At each end of its stroke, an air cylinder's piston lands on one of these soft stops. Dimensions are from the piston shoulder that backs the stop, along the axis.

- Sits on a 9.8 mm hub, against a 15.5 mm shoulder; the hub has a groove 0.7 mm wide and 0.2 mm deep per side, centred 1 mm from the shoulder
- The opposing flat is 2 mm from the shoulder at rest; it starts at 10.6 mm diameter, and the pocket round it is 16.9 mm
- Absorbs 0.11 J while air pushes with 220 N; metal meets after 1.2 mm of squeeze
- Pressed home, it must still let air reach the piston area inside it
- Must not walk off the hub; fitted by hand
- Greased, -10 to 60 °C
- 20,000 a year, two per cylinder

A tough elastic ring made 20,000 times a year suits injection-moulded urethane. The ring is 2 mm thick to fill the gap, and 15 mm across, which leaves 0.95 mm all round for bulging in the pocket.

Its hole is 9.55 mm, so it grips the 9.8 mm hub. A bead inside snaps into the hub's groove and stops it from walking. The mould parts through that bead.

Each face has three slots, 1 mm wide and 0.5 mm deep, running from rim to hole, so air gets in when the ring is pressed flat. The slots of one face lie between those of the other, which keeps 1.5 mm of material under each. About 82 mm² then carries the 220 N, or 2.7 MPa. The squeeze at full energy, about 0.64 mm by estimate, is still to be tested.

CAD program (FreeCAD, mm):

```python
"""Bumper 20. Built along X. Origin: its centre, 1 mm from the piston shoulder that backs it."""

import FreeCAD as App
import Part
from FreeCAD import Vector

rod_d = 8
bumper_d = 15
HUB_WALL = 0.9
BUMPER_T, BEAD_HEIGHT, BEAD_WIDTH, BEAD_GROOVE = 2, 0.2, 0.5, 0.7
BUMPER_GRIP = 0.25  # on diameter: the bumper is stretched onto its hub
AIR_SLOTS, AIR_SLOT_WIDTH, AIR_SLOT_DEPTH = 3, 1, 0.5  # in each face, so that air reaches the whole piston at the stroke's ends
hub_d = rod_d + 2 * HUB_WALL


def half_section(points):
    """Half the section of a round piece, from corners (x, diameter)."""
    corners = [Vector(x, d / 2, 0) for x, d in points]
    return Part.Face(Part.makePolygon(corners + corners[:1]))


hole_d = hub_d - BUMPER_GRIP
bead_d, root, crest = hole_d - 2 * BEAD_HEIGHT, BEAD_GROOVE / 2, BEAD_WIDTH / 2
part = half_section([
    (-BUMPER_T / 2, bumper_d), (-BUMPER_T / 2, hole_d),
    (-root, hole_d), (-crest, bead_d), (crest, bead_d), (root, hole_d),
    (BUMPER_T / 2, hole_d), (BUMPER_T / 2, bumper_d),
]).revolve(Vector(0, 0, 0), Vector(1, 0, 0), 360)

# The slots of one face lie between those of the other
slot = Part.makeBox(
    AIR_SLOT_DEPTH, bumper_d / 2, AIR_SLOT_WIDTH,
    Vector(BUMPER_T / 2 - AIR_SLOT_DEPTH, bumper_d / 4, -AIR_SLOT_WIDTH / 2),
)
slots = []
for turn in (0, 180):
    face_slot = slot.rotated(Vector(0, 0, 0), Vector(0, 0, 1), turn)
    for i in range(AIR_SLOTS):
        slots.append(face_slot.rotated(Vector(0, 0, 0), Vector(1, 0, 0), i * 360 / AIR_SLOTS))

result = part.cut(slots)
Part.show(result)
```
